The robot stands on four outriggers, each with a foot that tilts to suit the floor. Two of these parts join a foot's plate to the pin at the leg's end.

Datum is the pin's axis and the leg's middle plane. The pin is 35 mm. The foot plate's top lies 50 mm below the axis when level, and reaches from 64 mm inboard to 96 mm outboard of it. Between the leg's side plates, whose inner faces are 55 mm from the middle plane, sits the cylinder's rod eye, 43 mm to each side of it. Your part goes in the space between eye and leg. The foot swings about 44° in all. As it does, the lower edges of the leg's side plates come down to 3 mm above the foot plate at one end of the swing, and onto its inboard edge at the other.

When the machine is close to tipping, one foot may carry nearly all of it: 11 kN, half on each part. Expect grit and wet concrete slurry. Yearly need: 1,200.

There are 12 mm between rod eye and leg, so the lug is 10 mm plate and runs with 1 mm on each side. S355 is ample: 5.5 kN on a 35 × 10 mm bearing is 16 MPa.

The outline is an eye of 34 mm radius, which leaves 16.5 mm of metal round the hole, with straight flanks that run tangent down to a long foot. The foot is 134 mm long, from 50 mm inboard to 84 mm outboard. It stops 14 and 12 mm short of the plate's edges, so there is room for the seam to run round its ends. The flanks end 8 mm above the plate, which keeps the tips from being feather edges.

The lug has no room for a fillet along its outer face. The leg's side plate passes 1 mm from it, where a 5 mm fillet is still 4 mm high and would leave the foot only about 33° of its 44°. So the outer seam lies in a 4 mm bevel along the lower edge and, with its turns round the ends, is ground flush with the face.

The same part serves on both sides of the foot, with one face outward on one side and the other face on the other, so both lower edges have the bevel. This leaves 2 mm of edge to stand on, where two bevels of 5 mm would meet in a knife edge. The seam toward the rod eye needs no grinding, as the eye ends 20 mm above the plate. 5.5 kN on two seams 4 mm deep and 134 mm long is 5 MPa.

It is laser-cut, bevelled with a chamfer mill and tumbled. The pin hole is bored after welding, through both lugs of a foot in line. Two separately finished holes would be pulled out of line by the seams and bind the pin.

The model, in CadQuery:

```python
"""Foot lug. The origin is on the pin's axis, with x outboard and y up; z = 0 is the face toward the rod eye on one lug of a foot, 44 mm from the leg's middle plane, and the outer face on the other, 54 mm from it."""

import math
import cadquery as cq

PIN = 35
FOOT_LUG_T = 10
FOOT_LUG_BEVEL = 4  # for the seams, on both lower edges, as either face may be the outer one
FOOT_LUG_EYE_R = 34
FOOT_LUG_SIDE = [(-50, -42), (-50, -50), (84, -50), (84, -42)]


def polar(length, angle):
    return length * math.cos(math.radians(angle)), length * math.sin(math.radians(angle))


def touch(corner, side):
    """The point where the straight edge from a corner runs tangent into the eye; side is 1 for the right, -1 for the left."""
    heading = math.degrees(math.atan2(corner[1], corner[0]))
    return polar(FOOT_LUG_EYE_R, heading + side * math.degrees(math.acos(FOOT_LUG_EYE_R / math.hypot(*corner))))


result = (
    cq.Workplane("XY")
    .polyline(FOOT_LUG_SIDE)
    .lineTo(*touch(FOOT_LUG_SIDE[-1], 1))
    .threePointArc((0, FOOT_LUG_EYE_R), touch(FOOT_LUG_SIDE[0], -1))
    .close()
    .extrude(FOOT_LUG_T)
    .faces(">Z")
    .workplane(origin=(0, 0, 0))
    .hole(PIN)
    .faces("<Y")
    .edges("|X")
    .chamfer(FOOT_LUG_BEVEL)
)
```
